Rings and chains must not scratch against the inside of a copper chest. This part covers its four walls; the floor has its own pad, and heights are from the top of that pad.

- The walls form a level room of 66.4 x 96.4 mm, with corners of 2.5 mm radius.
- Rivet tails 3.75 mm wide stand 0.5 mm out of them near every corner, at heights 10 and 44 mm. Two more ends, 4.4 mm wide, stand 0.5 mm out of the back wall at height 35.6 mm.
- A flange round the rim, with a 30 mm gap in the middle of the back, has its underside at height 54.7 mm and leaves a mouth of 60 x 90 mm, through which the part must go in.
- The user looks in from the front and above.
- Colour: dark red, soft to the touch. Dry bedroom use.
- 3,000 a year.

Felt is soft, can be had in dark red, and bends enough to be bowed in past the flange. At 3 mm thick it takes the 0.5 mm rivet ends as dents in its back and still leaves 2.5 mm over them. Its face then lies 0.2 mm behind the flange's edge, so the flange hides the top of the felt without narrowing the room much, except at its gap and in the mouth's square corners, where the felt's 3 mm curve shows by up to 1 mm.

One strip goes all round, cut on a steel-rule die, with its four corners steamed round a block to 6 mm outside and 3 mm inside. Four separate panels would leave a joint in each corner. The single joint, with a 0.3 mm gap, is in the middle of the front wall, whose inner face is turned away from the user.

The strip is 54 mm high, which leaves 0.7 mm under the flange for fitting. It is glued all over.

The model, in CadQuery:

```python
"""Wall liner. A strip bent round the room, whose ends butt in the middle of the front wall, here at +X."""

import cadquery as cq

BODY_W = 70
BODY_L = 100
SHEET = 0.8
SEAM_GAP = 0.3
INNER_W, INNER_L = BODY_W - 2 * SHEET, BODY_L - 2 * SHEET
LEG_T = 1
ROOM_W, ROOM_L = INNER_W - 2 * LEG_T, INNER_L - 2 * LEG_T
LINER_T = 3
LINER_H = 54
LINER_R = 2 * LINER_T

# drawn without the dents of the rivets' tails
band = (
    cq.Workplane("XY")
    .box(ROOM_W, ROOM_L, LINER_H, centered=(True, True, False))
    .edges("|Z")
    .fillet(LINER_R)
)
hollow = (
    cq.Workplane("XY")
    .box(ROOM_W - 2 * LINER_T, ROOM_L - 2 * LINER_T, LINER_H, centered=(True, True, False))
    .edges("|Z")
    .fillet(LINER_R - LINER_T)
)
seam = cq.Workplane("XY").box(ROOM_W, SEAM_GAP, LINER_H, centered=(False, True, False))

result = band.cut(hollow).cut(seam)
```
